One removable bar joins a vacuum lifter's housing to its suction plate, and a person pushes it in from one end by hand. With mid-length as datum, it passes through two 6 mm brackets between 211 and 217 mm on either side, whose windows are 42 wide with roofs that slope onto the bar's upper corners. Between them it lies in a channel 420 long and 42 wide inside, with 8 mm inside folds; 21.8 mm of height is free there. The brackets pull down with 3.0 kN at each end. A 3 mm pull plate is welded to the near end and stops against the near bracket's outer face; a locking pin through this plate and a lug on the housing keeps the bar from sliding out. At the far end nothing may stand out more than 5 mm. The yearly number is 400.

The windows and the channel load the corners, so the bar needs sound corners and side walls but no solid core. Hollow section 40 x 20 x 3 in S355 weighs 1.0 kg at this length; solid bar would weigh 2.6 and be no easier to slide. Its 6 mm corners settle into the 8 mm folds.

Each bracket's middle is only 4 mm from the channel's end, so the bar works in shear: 3.0 kN over two 3 mm walls, 20 high, is about 25 MPa. Local pressure at the corners will be higher.

The length is 437.5 mm. The near end is flush with the bracket's outer face, where the pull plate stops it, and the nose stands out 3.5 mm at the far end. A 2 mm bevel on the nose's four flats, which fades to 0.2 mm at the rounded corners, helps it find the far window and still leaves 1.5 mm of full section beyond the bracket.

The near end has a 2 mm bevel all round its outer edge for its weld. The pull plate covers this end, so the weld must lie round the outside, where the window leaves only 1 mm at each side: on a square end a 3 mm fillet would hold the plate off the bracket, and one dressed flush would leave hardly any weld between the bar and its locking pin. The bevel is filled with weld and dressed flush, and the last 1 mm of the wall stays square against the plate. The near bracket then bears on 4 mm of whole bar and on the dressed weld beside it.

CAD program (build123d, mm):

```python
"""Coupling bar. Its bevelled nose finds the far window and stands out beyond it."""

from build123d import *

THICK = 6
BRACKET_X = 211
BAR_SECTION = (40, 20)
BAR_WALL = 3
BAR_CORNER = 6
BAR_END, BAR_OVERRUN, BAR_BEVEL = BRACKET_X + THICK, 3.5, 2
WELD_BEVEL = 2  # at the near end, filled with the pull plate's weld and dressed flush

nose = BAR_END + BAR_OVERRUN
with BuildPart() as part:
    with BuildSketch(Plane.YZ.offset(-BAR_END)):
        RectangleRounded(*BAR_SECTION, BAR_CORNER)
        offset(amount=-BAR_WALL, mode=Mode.SUBTRACT)
    extrude(amount=BAR_END + nose)
    chamfer(part.faces().sort_by(Axis.X)[0].outer_wire().edges(), WELD_BEVEL)
    for plane, size in zip((Plane.XY, Plane.XZ), BAR_SECTION):
        with BuildSketch(plane):
            with Locations((nose, -size / 2), (nose, size / 2)):
                RegularPolygon(BAR_BEVEL, 4)
        extrude(amount=BAR_SECTION[0], both=True, mode=Mode.SUBTRACT)

result = part.part
```
